- Front half of a serving robot's base skin, with the floor and back wall of the slot that its laser scanner looks through.
- Datum: floor, midway between the wheels; x sideways, y to the rear, z up.
- Outside shape in plan, about y = 15: |x/a|^n + |(15 - y)/b|^n = 1. At z = 30, a = 265, b = 267, n = 3.8; at z = 215, a = 245, b = 244, n = 3.7. The width is then drawn in by the share 0.026(15 - y)/b.
- It meets the rear skin at y = 15 and a flat roof at z = 215; the hem is at z = 30.
- Scanner: 76 mm across, axis at y = -172, from z = 172 to 213. It must see past square on both sides.
- A deck plate's top is at z = 167. Leads rise from it behind y = -102.
- Four M4 inserts lie behind the skin at z = 40, at y = -90 and -168 on both sides.
- It must come off forward with the scanner in place.
- Kicks, mops; 600 a year.

At 600 a year a shell over half a metre wide suits vacuum forming: one plug, 6 mm ABS sheet, and routed edges. The sheet stretches to about twice its area, some 270 000 mm2 from a footprint of 130 000, and so ends near the 3 mm that is drawn. The skin leans inward all the way up, so it lifts off its plug. The hem ends square because a curled edge would lock on.

The slot's floor lies at z = 180, so its underside clears the deck by 10 mm. The back wall is an arc of 460 mm radius that starts at y = -110 and sweeps back to the sides. It leaves the leads their room, and opens the view past square. It leans 5 degrees, also for release. The floor meets it in a 10 mm cove and meets the skin in an 8 mm round lip, which keeps the sheet from thinning at a sharp edge and wipes clean.

Round the scanner an 80 mm notch leaves 2 mm each side. It runs out through the back wall, so the cover slides off forward. This leaves a hole 80 mm wide and 35 mm high behind the scanner, which the cover can't close itself, as the scanner must pass through it. With the hole bare, mop water reaches the leads. So the deck's designer is asked for a guard of 1 mm sheet close behind the hole, 100 mm wide and 46 mm high, with the front of its foot at y = -104 and leaning back 5 degrees with the wall; it stays on the deck when the cover slides off. It laps the wall by 10 mm on each side, 1.4 mm behind it at the guard's ends and 2.4 mm at the hole's edges, and ends 2 mm below the roof. Its top comes back to y = -99, and the leads must be kept behind that. The deck must have this guard before the cover is made. The four 5 mm hem holes are drilled in a jig.

The part in CadQuery (millimetres):

```python
"""Base cover."""

import math
import cadquery as cq

SIDES = (1, -1)  # left, right
TRIM = 0.075  # a formed shell stops this far short of its seam, for the cement
SEAM_Y = 15  # the front and back shells meet here
DRAFT = 1.5
WALL = 3
HEM_Z = 30  # the hem ends square instead of curling under, so that it leaves its plug
SKIRT_ROWS = (
    (-20, 267, 269, 3.8, 0),
    (60, 263, 265, 3.8, 0),
    (120, 259, 260, 3.8, 0),
    (215, 245, 244, 3.7, 0),
    (370, 220, 212, 3.4, 0),
    (520, 191, 177, 3, 0),
    (660, 160, 141, 2.7, 0),
    (780, 129, 104, 2.5, 0),
    (850, 110, 80, 2.4, 0),
    (900, 101, 67, 2.4, 0),
    (970, 101, 67, 2.4, 0),
)
SLOT_Z = (180, 215)
SLOT_BACK_Y = -110  # its back wall sweeps round to the sides
SLOT_BACK_R = 460
SLOT_BACK_DRAFT = 5
SLOT_LIP_R = 8
SLOT_COVE_R = 10
SCANNER_Y = -172
SCANNER_D, SCANNER_H = 76, 41
SCANNER_PLAY = 2
FOOT_BLOCK = 20
FOOT_BLOCK_BEVEL = 3
FOOT_GAP = 0.5
HEM_HOLE = 5
FOOT_FRONT_Y = (-90, -168)  # the blocks stay on the bottom plate and carry the skirt, which is screwed to them from outside


def slab(x, y, z):
    """A block between two values along each axis."""
    return cq.Workplane("XY", origin=(min(x), min(y), min(z))).box(
        abs(x[1] - x[0]), abs(y[1] - y[0]), abs(z[1] - z[0]), centered=False
    )


def solve(measure, wanted, low, high):
    """Where a steadily rising or falling measure has the wanted value."""
    rising = measure(high) > measure(low)
    for _ in range(30):
        middle = (low + high) / 2
        low, high = (middle, high) if (measure(middle) < wanted) == rising else (low, middle)
    return middle


class Skin:
    """One half of a flowing body: arches that stand on a parting plane. A row holds an arch's two feet, its height, its fullness and its taper."""

    def __init__(self, plane, rows, sections):
        self.plane, self.rows, self.sections = plane, rows, sections
        self.steps = [max(math.dist(a[:2], b[:2]), math.dist(a[2:4], b[2:4]), abs(a[4] - b[4])) for a, b in zip(rows, rows[1:])]
        rates = [[(v - u) / step for u, v in zip(a, b)] for a, b, step in zip(rows, rows[1:], self.steps)]
        inner = [[2 * p * q / (p + q) if p * q > 0 else 0 for p, q in zip(a, b)] for a, b in zip(rates, rates[1:])]
        self.slopes = [rates[0], *inner, rates[-1]]

    def row(self, share):
        """The arch at a share of the length, on curves that never overshoot the rows."""
        s, k = share * sum(self.steps), 0
        while k < len(self.steps) - 1 and s > self.steps[k]:
            s, k = s - self.steps[k], k + 1
        t, h = s / self.steps[k], self.steps[k]
        return [(1 - t) ** 2 * ((1 + 2 * t) * a + t * h * p) + t * t * ((3 - 2 * t) * b + (t - 1) * h * q)
                for a, b, p, q in zip(self.rows[k], self.rows[k + 1], self.slopes[k], self.slopes[k + 1])]

    def point(self, share, turn):
        """A point of the outside; turn runs from 0 at one foot to 180 at the other, and the arch leans in by the draft."""
        x0, y0, x1, y1, high, full, taper = self.row(share)
        c, s = math.cos(math.radians(turn)), math.sin(math.radians(turn))
        r = (abs(c) ** full + max(s, 0) ** full) ** (-1 / full)
        lean = math.tan(math.radians(DRAFT)) * 2 * high / math.dist((x0, y0), (x1, y1))
        u = r * c * (1 - lean * r * s - taper * max(r * s, 0) ** 2)
        return (
            self.plane.origin
            + self.plane.xDir * ((x0 + x1 + u * (x1 - x0)) / 2)
            + self.plane.yDir * ((y0 + y1 + u * (y1 - y0)) / 2)
            + self.plane.zDir * (high * r * s)
        )

    def normal(self, share, turn):
        along = self.point(share + 0.002, turn) - self.point(share - 0.002, turn)
        round_ = self.point(share, turn + 0.1) - self.point(share, turn - 0.1)
        way = along.cross(round_).normalized()
        return way * math.copysign(1, way.dot(self.point(share, turn) * 2 - self.point(share, 0) - self.point(share, 180)))

    def seat(self, z, turn, inset=0):
        """The plane that touches the skin at a height, its Z outward and its Y upward."""
        share = solve(lambda s: self.point(s, turn).z, z, 0, 1)
        if inset:
            share = solve(lambda s: self.point(s, turn).z, z + inset * self.normal(share, turn).z, 0, 1)
        out = self.normal(share, turn)
        return cq.Plane(self.point(share, turn) - out * inset, cq.Vector(0, 0, 1).cross(out), out)

    def seat_at(self, x, z, inset=0):
        share = solve(lambda s: self.point(s, 90).z, z, 0, 1)
        return self.seat(z, solve(lambda turn: self.point(share, turn).x, x, 0, 180), inset)

    def solid(self, inset=0):
        """The body, or the room inside a wall; it runs on past the parting plane."""
        turns, wires = range(-14, 195, 8), []
        for k in range(self.sections):
            share = k / (self.sections - 1)
            points = [self.point(share, t) - self.normal(share, t) * inset if inset else self.point(share, t) for t in turns]
            if share in (0, 1):  # the ends are flat
                way = (self.point(share, 0) - self.point(share, 180)).cross(self.plane.zDir).normalized()
                level = sum(p.dot(way) for p in points) / len(points)
                points = [p + way * (level - p.dot(way)) for p in points]
            wires.append(cq.Wire.assembleEdges([
                cq.Edge.makeSpline(points, parameters=list(range(len(points)))),
                cq.Edge.makeLine(points[-1], points[0]),
            ]))
        return cq.Solid.makeLoft(wires)


SKIRT_FRONT = Skin(cq.Plane((0, SEAM_Y, 0), (1, 0, 0), (0, -1, 0)), [(-w, z, w, z, *r) for z, w, *r in SKIRT_ROWS], 34)
ACROSS = (-400, 400)
AHEAD = (-400, SEAM_Y - TRIM)


def bore(plane, d, depth=12):
    """A hole square to a shell."""
    return cq.Workplane(plane).workplane(offset=FOOT_GAP + WALL - depth / 2).circle(d / 2).extrude(depth)


def side_x(skin, y, z):
    """How wide the skin is at a point near the seam."""
    return abs(skin.seat(z, solve(lambda turn: skin.seat(z, turn).origin.y, y, 0, 45)).origin.x)


def foot_place(skin, x):
    seat = skin.seat_at(x, HEM_Z, WALL + FOOT_GAP)
    return cq.Location(cq.Plane((seat.origin.x, seat.origin.y, HEM_Z), (-seat.zDir.x, -seat.zDir.y, 0), (0, 0, 1)))


FOOT_PLACES = [foot_place(SKIRT_FRONT, s * side_x(SKIRT_FRONT, y, HEM_Z)) for y in FOOT_FRONT_Y for s in SIDES]
BEVEL = math.radians(FOOT_BLOCK_BEVEL)
FOOT_FACE = cq.Plane(
    (FOOT_BLOCK / 2 * math.tan(BEVEL), 0, FOOT_BLOCK / 2),
    (0, 1, 0),
    (-math.cos(BEVEL), 0, math.sin(BEVEL)),
)


def base_body(inset):
    """The base below the slot: the slot's floor, its swept back wall, and the round lip where they meet the skin."""
    floor, reach, top = SLOT_Z[0] - inset, SLOT_BACK_R - inset * math.tan(math.radians(90 - SLOT_BACK_DRAFT) / 2), SLOT_Z[1] + 20
    lean = (top - floor) * math.tan(math.radians(SLOT_BACK_DRAFT))
    side = (
        cq.Sketch()
        .polygon([(0, 10), (800, 10), (800, floor), (reach, floor), (reach - lean, top), (0, top), (0, 10)])
        .vertices(cq.selectors.NearestToPointSelector((reach, floor, 0)))
        .fillet(SLOT_COVE_R + inset)
        .reset()
    )
    body = (
        cq.Workplane("XZ", origin=(0, SLOT_BACK_Y + SLOT_BACK_R, 0))
        .placeSketch(side)
        .revolve(360, (0, 0, 0), (0, 1, 0))
        .intersect(SKIRT_FRONT.solid(inset))
    )
    skin = max(body.faces("%BSPLINE").vals(), key=lambda f: f.Area())
    lip = [e for e in skin.Edges() if e.Center().y < 0 and floor - 1 < e.Center().z < top - 1]
    return body.newObject(lip).fillet(SLOT_LIP_R - inset)


# open to the rear, so that the cover slides off past the scanner; the deck must get a guard behind the opening
scanner_d = SCANNER_D + 2 * SCANNER_PLAY
opening = (
    cq.Workplane("XY", origin=(0, SLOT_BACK_Y, SLOT_Z[0] - 2 * WALL))
    .slot2D(2 * (SLOT_BACK_Y - SCANNER_Y) + scanner_d, scanner_d, 90)
    .extrude(2 * SCANNER_H)
)

cover = (
    base_body(0)
    .intersect(slab(ACROSS, AHEAD, (HEM_Z + TRIM, SLOT_Z[1] - TRIM)))
    .cut(base_body(WALL))
    .cut(opening)
)
hem_hole = bore(FOOT_FACE, HEM_HOLE).val()
for place in FOOT_PLACES:
    cover = cover.cut(hem_hole.moved(place))

result = cover
```
